Two of these rods keep an air cylinder's tool plate straight, so we need 40,000 a year. Everything counts rearward from the rod's front end, which seats against the plate. An M5 screw through the plate enters that end by 7.7 mm.

The rod slides in an oil-filled bronze bush, 8 H7 and 20 mm long. With the plate retracted, the bush lies from 7 to 27 mm back; at full travel, from 17.5 to 37.5 mm. The housing's rear face is 46 mm back when retracted, and the rod must not stick out of it.

Worst load: 21.5 N sideways, acting 6 mm ahead of the front end. Speed reaches 500 mm/s. The plate's play depends on this fit, so keep diametral clearance to 0.05 mm. Indoor air, no oiling by the user.

At full travel the load acts 6 + 17.5 = 23.5 mm from the bush's mouth and bends the rod at 21.5 × 23.5 / 49 = 10 MPa. Any steel carries that, so surface and fit decide. I take C45 bar, turn the ends, grind it centreless, then hard chrome and polish it. Chrome runs well on oil-filled bronze and resists rust.

Ground to 7.95 mm, it keeps 0.03 to 0.045 mm of clearance once chromed.

Length has a limit at each end of the travel. Extended, the rod must reach past 37.5 mm to fill the bush; retracted, it must stop before 46 mm. At 42 mm it has 4.5 mm and 4 mm in hand.

The front end has 9.5 mm of full M5 thread, so the screw never bottoms, and 1.5 mm of wall remains round it. Both ends carry a 0.3 mm chamfer, which spares the bush at assembly.

CAD program (CadQuery, mm):

```python
"""Guide rod."""

from math import radians, tan
import cadquery as cq

LEAD_IN = 0.3
EDGE_BREAK = 0.2
DRILL_POINT = 140
PITCH = {3: 0.5, 4: 0.7, 4.5: 0.5, 5: 0.8}
TAP_LEAD, TAP_RUN_OUT = 1.5, 1.5  # pitches: a form E tap's lead beyond the full thread, and the room under its tip
GUIDE_D = 8
GUIDE_PLAY, GUIDE_L = 0.05, 42  # chrome leaves 0.03 to 0.045 in the H7 bush, which over its 20 mm lets the rod tilt up to 0.13 degrees each way
GUIDE_BOLT = 5
GUIDE_TAP_L = 9.5


def cone_length(large, small, half_angle):
    return (large - small) / 2 / tan(radians(half_angle))


def point_length(d):
    return cone_length(d, 0, DRILL_POINT / 2)


def tap_depth(d, full):
    """How far the tap's tip goes for that length of full thread."""
    return full + TAP_LEAD * PITCH[d]


def core_depth(d, full):
    return tap_depth(d, full) + TAP_RUN_OUT * PITCH[d]


def half_section(*steps):
    """The face to revolve about z, through (diameter, depth) steps."""
    return cq.Workplane("XZ").polyline([(d / 2, -depth) for d, depth in steps]).close()


def stepped_hole(*steps, point=False):
    """The room of a hole through (diameter, depth) steps, with a flat floor or a drill's point."""
    d, depth = steps[-1]
    section = half_section((0, 0), *steps, (0, depth + point * point_length(d)))
    return section.revolve(360, (0, 0, 0), (0, 1, 0))


def tapped_hole(d, full, point=True):
    core, tip = d - PITCH[d], tap_depth(d, full)
    return stepped_hole((d + 2 * EDGE_BREAK, 0), (d, EDGE_BREAK), (d, tip), (core, tip), (core, core_depth(d, full)), point=point)


rod = (
    cq.Workplane("XY")
    .circle((GUIDE_D - GUIDE_PLAY) / 2)
    .extrude(-GUIDE_L)
    .edges("%CIRCLE")
    .chamfer(LEAD_IN)
    .cut(tapped_hole(GUIDE_BOLT, GUIDE_TAP_L))
)

result = rod
```
